- Seals a cast connector box against the back of a robot's base, to IP67, in coolant and oil mist.
- Datum: the robot's middle plane and the mounting face.
- Both flanges are 200 mm wide and run from 14 to 200 mm high. The box's corners have 8 mm radii.
- The box's mouth is 167 mm wide, from 22 to 191.5 mm high. A bracket 162 mm wide stands inside it on the base's face.
- Six M4 screws, at 92 mm to each side and at heights of 30, 107 and 184 mm. None lies along the top or bottom.
- Steel rings, 8 mm across and 1 mm thick, sit round the screws and set the gap.
- The box comes off for battery changes.
- 600 a year.

The screws stand only at the sides, so the top and bottom edges run 184 mm without one. A hard gasket would bow the box there and leak. Soft foam needs little pressure: at 1.5 mm thick it is squeezed by a third when the steel rings close the gap to 1 mm. It must be closed-cell nitrile foam: open cells would let water through, and oil swells rubbers such as EPDM. Adhesive on one side holds it to the base when the box comes off.

The outline stays 1 mm inside the flanges, so that no foam shows or catches coolant. The window follows the box's mouth and leaves 2.5 mm beside the bracket. The seal is then 15.5 mm wide at the sides and at least 7 mm at top and bottom.

Six 8 mm holes take the rings. They leave 4.5 mm of foam toward the inside and 3 mm toward the outside. Everything is a flat outline, so one stroke of a steel-rule die cuts the gasket from sheet.

The model, in OpenSCAD:

```openscad
// Box gasket, laid flat: x runs across from the robot's middle plane, y is the height above the mounting face, z the thickness.

$fn = 96;

GASKET = 1.5;
SHIM = 8;  // DIN 988 rings, as thick as the seam, lie in a gasket's holes and take the screws' pull
BACK_HALF = 100;
BACK_LOW = 14;
BACK_TOP = 200;
BOX = [for (side = [1, -1], z = [30, 107, 184]) [side * 92, z]];
eps = 0.01;

// A rounded rectangle; the inset shrinks it all round.
module oblong(x0, x1, y0, y1, r, inset = 0) {
    hull()
        for (x = [x0 + r, x1 - r], y = [y0 + r, y1 - r])
            translate([x, y]) circle(r - inset);
}

difference() {
    linear_extrude(GASKET)
        oblong(-BACK_HALF, BACK_HALF, BACK_LOW, BACK_TOP, 8, inset = 1);

    translate([0, 0, -eps])
        linear_extrude(GASKET + 2 * eps) {
            oblong(-83.5, 83.5, 22, 191.5, 8);
            for (p = BOX)
                translate(p) circle(d = SHIM);
        }
}
```
